Behind the beam of a benchtop robot lies an open chamber with a motor, a belt adjuster and wiring; the cover closes it and comes off whenever the motor is changed or the belt tensioned. The beam's rear is 536 mm long and 114 mm high, set between two columns that stand 7 mm further back. It offers a flat rim 9 mm wide along top and bottom, deep enough for M3 threads, and no rim at the ends. The motor's back lies 3 mm inside the opening. The only loads are handling and the odd knock; indoors, 600 a year.

With the motor only 3 mm inside the opening, little may reach inward, so the cover is a plain flat sheet without flanges or stiffening beads. It is 1.2 mm DC01 steel, laser cut and powder coated black. Steel is about three times as stiff as aluminium at the same thickness, which counts for a flat panel this close to a motor.

It measures 535 x 113 mm, 0.5 mm short of the beam on every side, so it drops in between the columns and doesn't overhang top or bottom.

Six M3 screws hold it, three along each rim on its middle line, 52.5 mm above and below centre and 220 mm apart. Their 3.4 mm holes allow for coating and position. With pan heads the cover stands 3.6 mm proud, inside the columns' 7 mm, so anything flat and wider than the 536 mm between the columns meets them first. A narrower thing, such as the corner of a box, hits the sheet itself and may dent it.

The model, in OpenSCAD:

```openscad
// Beam rear cover.

$fn = 96;

eps = 0.01;
clearance = 3.4; // M3
thin_sheet = 1.2;
span = 536;
h_w = 114;
corner_r = 1.5;
rear_screw_y = 52.5;
rear_cover_screws = [for (x = [-220, 0, 220], y = [-rear_screw_y, rear_screw_y]) [x, y]];
end_play = 0.5; // of covers between the columns

module rounded_rectangle(size, r) {
    offset(r = r)
        square([size.x - 2 * r, size.y - 2 * r], center = true);
}

difference() {
    linear_extrude(height = thin_sheet)
        rounded_rectangle([span - 2 * end_play, h_w - 2 * end_play], corner_r);

    for (p = rear_cover_screws)
        translate([p.x, p.y, -eps])
            cylinder(d = clearance, h = thin_sheet + 2 * eps);
}
```
